Two of these carry the lid of a benchtop centrifuge, 4,000 a year in all, each turning on a 5 mm pin between bracket ears that stand 34.6 mm apart. With the lid shut and the pin's axis as datum, the lid's flat underside lies 27 mm above, with two M4 threads 25 mm in front of the axis and 12 mm apart along it. A torsion spring, 12 mm across and 25 mm long, sits round the pin and pushes the lid up through a 30 mm leg. The lid must stop at 80 degrees open; the only fixed thing nearby is the top edge of a steel wall that leans 4 degrees forward. The wall's near face passes 10.6 mm from the axis, measured square to the wall, and the edge lies 2 mm further up the slope, which puts it 10.4 mm behind the axis and 2.7 mm above it. A pull on the locked lid puts up to 20 N on one hinge.

The spring has to sit on the pin and push under the lid, so the arm is a channel: a flat top with an ear down each side, and the spring between them. It is cut from 2 mm S235, bent at a radius of one thickness and zinc plated. At 20 N the sheet is chosen for stiffness and not for strength.

Over the ears it measures 34 mm, which leaves 0.3 mm a side in the bracket and 30 mm inside for the 25 mm spring. The top is 22 mm long and has two 4.5 mm holes for the lid's screws; the spring's leg bears on its underside.

Each ear tapers down to a knuckle of 6 mm radius round a 5.1 mm hole. Its rear edge is a straight line tangent to that knuckle, at the angle that meets the wall's top edge when the lid is 80 degrees open. Both ears land together, and no separate stop is needed.

The model, in FreeCAD:

```python
"""Hinge arm. At full opening the ears' rear edges meet the chassis' rear wall."""

import math
import FreeCAD as App
import Part
from FreeCAD import Vector

HEM = 9
BACK_Y, BACK_LEAN = 145, 4
LINER = 213
SHEET = 2
HINGE_Y = 120
HINGE_Z = 186
LID_OPEN = 80
PIN_D = 5
KNUCKLE_R = 6
ARM_W = 34
STOP_RISE = 2
ARM_Y, ARM_L, ARM_SCREWS = 95, 22, (-6, 6)


def sin(degrees): return math.sin(math.radians(degrees))


def cos(degrees): return math.cos(math.radians(degrees))


def tan(degrees): return math.tan(math.radians(degrees))


def back(z): return BACK_Y - (z - HEM) * tan(BACK_LEAN)


BRACKET_REACH = (back(HINGE_Z) - HINGE_Y) * cos(BACK_LEAN) - SHEET  # from the hinge's axis to the rear wall

half, y, rise = ARM_W / 2 - 2 * SHEET, ARM_Y - HINGE_Y, LINER - HINGE_Z
drop = rise - 2 * SHEET
heel = math.degrees(math.atan2(STOP_RISE, BRACKET_REACH) + math.asin(KNUCKLE_R / math.hypot(STOP_RISE, BRACKET_REACH))) + BACK_LEAN + LID_OPEN
touch = Vector(0, sin(heel), -cos(heel)) * KNUCKLE_R
knee = touch + Vector(0, cos(heel), sin(heel)) * 12


def bend(s, r):
    """The arc of radius r in the sheet's section, on side s."""
    return Part.Arc(
        Vector(s * half, y - ARM_L / 2, drop + r),
        Vector(s * (half + r * sin(45)), y - ARM_L / 2, drop + r * cos(45)),
        Vector(s * (half + r), y - ARM_L / 2, drop),
    ).toShape()


def line(x1, z1, x2, z2):
    """A straight edge in the sheet's section."""
    return Part.makeLine(Vector(x1, y - ARM_L / 2, z1), Vector(x2, y - ARM_L / 2, z2))


# The base with its two bends
section = Part.Wire([
    bend(-1, 2 * SHEET),
    line(-half, rise, half, rise),
    bend(1, 2 * SHEET),
    line(ARM_W / 2, drop, ARM_W / 2 - SHEET, drop),
    bend(1, SHEET),
    line(half, rise - SHEET, -half, rise - SHEET),
    bend(-1, SHEET),
    line(SHEET - ARM_W / 2, drop, -ARM_W / 2, drop),
])
arm = Part.Face(section).extrude(Vector(0, ARM_L, 0))

# The ears, each rounded about the hinge's axis
knuckle = Part.Arc(-touch, Vector(0, -cos(heel), -sin(heel)) * KNUCKLE_R, touch).toShape()
sides = Part.makePolygon([
    touch,
    knee,
    Vector(0, y + ARM_L / 2, drop - 2),
    Vector(0, y + ARM_L / 2, drop),
    Vector(0, y - ARM_L / 2, drop),
    Vector(0, y - ARM_L / 2, drop - 5),
    -touch,
])
ear = Part.Face(Part.Wire([knuckle] + sides.Edges)).extrude(Vector(SHEET, 0, 0))
arm = arm.multiFuse([ear.translated(Vector(x, 0, 0)) for x in (-ARM_W / 2, ARM_W / 2 - SHEET)])

# Holes for the pin and the screws
arm = arm.cut(Part.makeCylinder(PIN_D / 2 + 0.05, ARM_W + 2, Vector(-ARM_W / 2 - 1, 0, 0), Vector(1, 0, 0)))
for x in ARM_SCREWS:
    arm = arm.cut(Part.makeCylinder(2.25, SHEET + 2, Vector(x, y, rise - SHEET - 1)))

result = arm.removeSplitter()
Part.show(result)
```
